This shaft brings a servo's 1.96 N m out to the user's horn, which fits 25 teeth, 5.9 mm across, and an M3 screw. From the shaft's lower end, z = 0, a hardened gear grips it up to z = 2.3 in a hexagonal hole of 5.5 mm with one closer pair of flats at 5.2; a ball bearing of 6 mm bore sits from 4.9 to 7.9, an O-ring of 6 x 0.8 mm from 8.05 to 9.0, and the cover's 6.4 mm neck ends at 9.9. A sliding coupling for the position sensor, 2.8 x 3.7 mm and 2 mm high, enters from below and needs 0.15 mm of travel both ways toward the closer flats; splashes reach the top, z = 16 is the limit, and 100,000 are made a year.

Brass C360 turns, taps and broaches cleanly, and the torque allows it. The thinnest round section, 5.25 mm across round the M3 thread, sees 77 MPa in shear at stall.

The lower end is a hexagon 2.3 mm long, 0.03 mm over the gear's hole, so it presses in without play. A 6.4 mm collar above it rests on the gear and carries only the bearing's inner ring. One seat of 5.99 mm serves bearing and O-ring, and both slip on by hand.

The spline is 4.1 mm long and ends in a round groove just below its root diameter, where the broach can run out. The shaft ends at z = 13.6.

The pocket below is 3.1 x 3.7 mm, which gives the coupling its travel in one direction and none in the other. The screw hole is drilled 7.5 mm deep and stops 3.8 mm above the pocket, so no water gets through.

CAD program (CadQuery, mm):

```python
"""Output shaft."""

import math

import cadquery as cq

LEAD_IN = 0.3
PRESS = 0.03
SLIP = 0.01
OUT_GEAR_Z = 2.9
OUT_GEAR_H = 4
SPLINE_D, SPLINE_ROOT_D, SPLINE_TEETH = 5.9, 5.3, 25
SHAFT_TOP, SPLINE_H, SPLINE_CHAMFER = 18.2, 4.1, 0.4
RELIEF_D, RELIEF_R = 5.25, 0.5  # a round groove inside the cover's neck, in which the broach ends
HORN_SCREW_D, HORN_SINK_D, HORN_THREAD_H, HORN_DRILL_D, HORN_DRILL_H = 3, 3.7, 6, 2.5, 7.5
HEX_FLATS, HEX_KEY_FLATS, HEX_CORNERS, SHAFT_STUB_H, COLLAR_D = 5.5, 5.2, 6.3, 2.3, 6.4
SHAFT_Z = OUT_GEAR_Z + OUT_GEAR_H - SHAFT_STUB_H
BEARING_BORE = 6
UPPER_BEARING_Z = 9.5
INSERT_L = 3.1
INSERT_W = 3.7
INSERT_R = 0.9
INSERT_H = 2.3


def hexagon(height, grow=0):
    """The keyed hexagon, with its closer flats toward x: it fits two ways, and both put the slot along y."""
    return (
        cq.Workplane("XY")
        .polygon(6, (HEX_FLATS + grow) / math.cos(math.radians(30)))
        .extrude(height)
        .rotate((0, 0, 0), (0, 0, 1), 30)
        .intersect(cq.Workplane("XY").rect(HEX_KEY_FLATS + grow, 2 * HEX_FLATS).extrude(height))
    )


top, shoulder = SHAFT_TOP - SHAFT_Z, UPPER_BEARING_Z - SHAFT_Z
stub_r, seat_r, spline_r, foot = HEX_CORNERS / 2, (BEARING_BORE - SLIP) / 2, SPLINE_D / 2, top - SPLINE_H

# stub, collar, one seat for the seal and for the bearing, which slips on by hand, and the spline
shaft = (
    cq.Workplane("XZ")
    .polyline([(0, 0), (HEX_KEY_FLATS / 2 - LEAD_IN / 3, 0), (stub_r, LEAD_IN), (stub_r, SHAFT_STUB_H), (COLLAR_D / 2, SHAFT_STUB_H),
               (COLLAR_D / 2, shoulder), (seat_r, shoulder), (seat_r, foot - 2 * LEAD_IN), (spline_r, foot - 1.5 * LEAD_IN),
               (spline_r, top - SPLINE_CHAMFER), (spline_r - SPLINE_CHAMFER, top), (0, top)])
    .close()
    .revolve(360, (0, 0, 0), (0, 1, 0))
)
relief = (
    cq.Workplane("XZ")
    .moveTo(RELIEF_D / 2 + RELIEF_R, foot)
    .circle(RELIEF_R)
    .revolve(360, (0, 0, 0), (0, 1, 0))
)
shaft = shaft.cut(relief)

# 90 degree vees, just deep enough to clear the spline without touching each other
vee = 0.32
vees = (
    cq.Sketch()
    .parray(SPLINE_ROOT_D / 2, 0, 360, SPLINE_TEETH)
    .polygon([(0, 0), (vee, -vee), (vee, vee), (0, 0)])
)
shaft = shaft.cut(cq.Workplane("XY", origin=(0, 0, foot)).placeSketch(vees).extrude(SPLINE_H))

# six flats
flats = cq.Workplane("XY").circle(COLLAR_D).extrude(SHAFT_STUB_H).cut(hexagon(SHAFT_STUB_H, PRESS))
slot = cq.Workplane("XY").rect(INSERT_L, INSERT_W).extrude(INSERT_H).edges("|Z").fillet(INSERT_R)
shaft = shaft.cut(flats).cut(slot)

# M3, countersunk, and blind so that no water gets in
result = (
    shaft
    .faces(">Z").workplane(origin=(0, 0, top))
    .cskHole(HORN_SCREW_D, HORN_SINK_D, 90, HORN_THREAD_H)
    .faces(">Z").workplane(origin=(0, 0, top))
    .hole(HORN_DRILL_D, HORN_DRILL_H)
)
```
